Wanted: a lid for the sensor side of a hinge on a hand-guided arm. The hinge crosses a Ø34 bar. Origin where the axes cross, x along the bar, z along the hinge, in mm.

- The knuckle offers a flat seat at z 5.5, in a recess Ø34.2 about the hinge with a lobe of radius 2.6 at x −16.4. The lid fills it and continues the bar's curve.
- At x −16.4 the knuckle has an M2 thread; at x 12.7 a Ø2 dowel stands up to z 11.5. Only one screw head may show on the crown, and the far end must not lift.
- Inside: springs Ø14 to z 6.8; a turning head Ø13 to z 9.6; a circuit board within x ±6.2 and y −5.1 to 4.7, with two ears 3.6 wide whose round ends centre on (±9.4, 2.9), its sockets up to z 14.05.
- Ø1 leads pass at (−11.5, −2.2) and (12.1, −6.2).
- Hand pressure 20 N; no joint load.
- Dry room; 100 per year.

The lid is a thin, stiff shell cut to the bar's curve, so it is milled from 6061-T6 and anodised black. Its outline is a Ø34 disc drawn out to a lobe round the screw, 0.1 mm inside the recess.

The pocket is 14 mm wide and reaches z 14.3, which clears the sockets by 0.25 mm. The roof is 2.7 mm thick in the middle and 1.1 mm at the pocket's edges, where the outside curves down. That is ample for a hand. A Ø17 counterbore up to z 9.8 gives the Ø14 springs 1.5 mm all round.

Two bosses stay standing in the pocket. One takes the countersunk M2 screw. The other has a Ø2.05 hole for the dowel, which locates the far end but would let it lift. An M2.5 set screw therefore enters from the nose at z 9 and locks on the dowel, away from the crown.

The part in build123d (millimetres):

```python
"""Shoulder cover."""

import math
from types import SimpleNamespace as Sizes
from build123d import *

KNUCKLE_R = 17
SET_D = 2.5
FAR = 45  # beyond any knuckle
HEAD_RATIO = 2.24  # an ISO 10642 head against its thread
LOBE_R = 2.5
COVER_SCREW_D = 2
COVER_SCREW_SUNK = 0.05
COVER_BOSS_R = 1.8
COVER_CORNER_R = 1.3
COVER_SET_Z = 9
DOWEL_BOSS_R = 2.2
COVER_HOLE = 2.2
DOWEL_HOLE = 2.05
BIG = Sizes(r=KNUCKLE_R, clear=17.4, seat=5.5, cover_screw=-16.4, cover_screw_l=16,
            bush_l=7.5, pin_foot=-14, washer=(12, 18),
            loop_r=13.6, loop_end=-152, drop=(-34, -20), bight=-86, ramp=-30, spacer=6, dowel=(12.7, 0), dowel_l=10, dowel_deep=4,
            room=(15.3, 7, 14.3), relief=(8.5, 9.8))


def polar(r, angle):
    return r * math.cos(math.radians(angle)), r * math.sin(math.radians(angle))


def half_section(blank, plane):
    """Outside from back to front, then the front hollow from its mouth inward, then the back hollow outward."""
    front = blank.front or [(blank.outside[-1][0], 0)]
    back = blank.back[::-1] or [(blank.outside[0][0], 0)]
    points = blank.outside + front + back
    with BuildSketch(plane) as sketch:
        with BuildLine():
            for a, b in zip(points, points[1:] + points[:1]):
                if len(b) > 2:
                    RadiusArc(a[:2], b[:2], b[2])
                else:
                    Line(a[:2], b[:2])
        make_face()
    return sketch.sketch


def turn(blank, axis=Axis.Z):
    revolve(half_section(blank, Plane.XY if axis == Axis.X else Plane.ZX), axis)


def pocket(sketch, low, high):
    extrude(sketch.moved(Pos(0, 0, low)), high - low, dir=(0, 0, 1), mode=Mode.SUBTRACT)


def drill(at, along, d, deep, point=False, mouth=0.0, over=0.0):
    """A hole, flat or with a 118 degree point; mouth: its countersink's diameter; over: how far it starts above `at`."""
    sink = [(-over, mouth / 2 + over), ((mouth - d) / 2, d / 2)] if mouth else [(-over, d / 2)]
    tip = [(deep + d / 2 / math.tan(math.radians(59)), 0)] if point else []
    plane = Plane(at, z_dir=along)
    section = half_section(Sizes(outside=sink + [(deep, d / 2)], back=[], front=tip), Plane(at, x_dir=plane.z_dir, z_dir=plane.y_dir))
    revolve(section, Axis(at, along), mode=Mode.SUBTRACT)


def cover_outline(h, gap=0.0):
    """A disc about the hinge, drawn out to a lobe round the cover screw."""
    flank = 180 - math.degrees(math.acos((h.r - LOBE_R) / -h.cover_screw))
    (x0, y0), (x1, y1) = polar(h.r + gap, flank), polar(LOBE_R + gap, flank)
    with BuildSketch() as sketch:
        with BuildLine():
            ThreePointArc((x0, -y0), (h.r + gap, 0), (x0, y0))
            Line((x0, y0), (h.cover_screw + x1, y1))
            ThreePointArc((h.cover_screw + x1, y1), (h.cover_screw - LOBE_R - gap, 0), (h.cover_screw + x1, -y1))
            Line((h.cover_screw + x1, -y1), (x0, -y0))
        make_face()
    return sketch.sketch


def cover_room(h):
    """The hollow in a cover, round its bosses."""
    reach, half, _ = h.room
    with BuildSketch() as sketch:
        Circle(reach)
        Rectangle(2 * FAR, 2 * half, mode=Mode.INTERSECT)
        if h is BIG:
            with Locations((h.dowel[0] + h.r / 2, 0)):
                SlotCenterToCenter(h.r, 2 * DOWEL_BOSS_R, mode=Mode.SUBTRACT)
        with Locations((h.cover_screw - h.r / 2, 0)):
            SlotCenterToCenter(h.r, 2 * COVER_BOSS_R, mode=Mode.SUBTRACT)
        fillet([v for v in sketch.vertices() if abs(math.hypot(v.X, v.Y) - reach) < 1e-4 and abs(v.Y) > 0.1], COVER_CORNER_R)
    return sketch.sketch


def cover_blank(h):
    return Sizes(outside=[(h.cover_screw - LOBE_R - 0.5, h.r), (h.r + 0.5, h.r)], back=[], front=[])


def dowel_socket(h):
    return h.dowel_l - h.dowel_deep + 0.3


def cover(h):
    turn(cover_blank(h), Axis.X)
    extrude(cover_outline(h).moved(Pos(0, 0, h.seat)), h.r, dir=(0, 0, 1), mode=Mode.INTERSECT)
    pocket(cover_room(h), h.seat, h.room[2])
    drill((0, 0, h.seat), (0, 0, 1), 2 * h.relief[0], h.relief[1] - h.seat)
    drill((*h.dowel, h.seat), (0, 0, 1), DOWEL_HOLE, dowel_socket(h))
    drill((h.cover_screw, 0, h.r - COVER_SCREW_SUNK), (0, 0, -1), COVER_HOLE, h.r, mouth=HEAD_RATIO * COVER_SCREW_D, over=0.2)


with BuildPart() as part:
    cover(BIG)
    drill((BIG.r, 0, COVER_SET_Z), (-1, 0, 0), SET_D, BIG.r - BIG.dowel[0] + DOWEL_BOSS_R, over=1)  # its set screw locks on the dowel

result = part.part
```
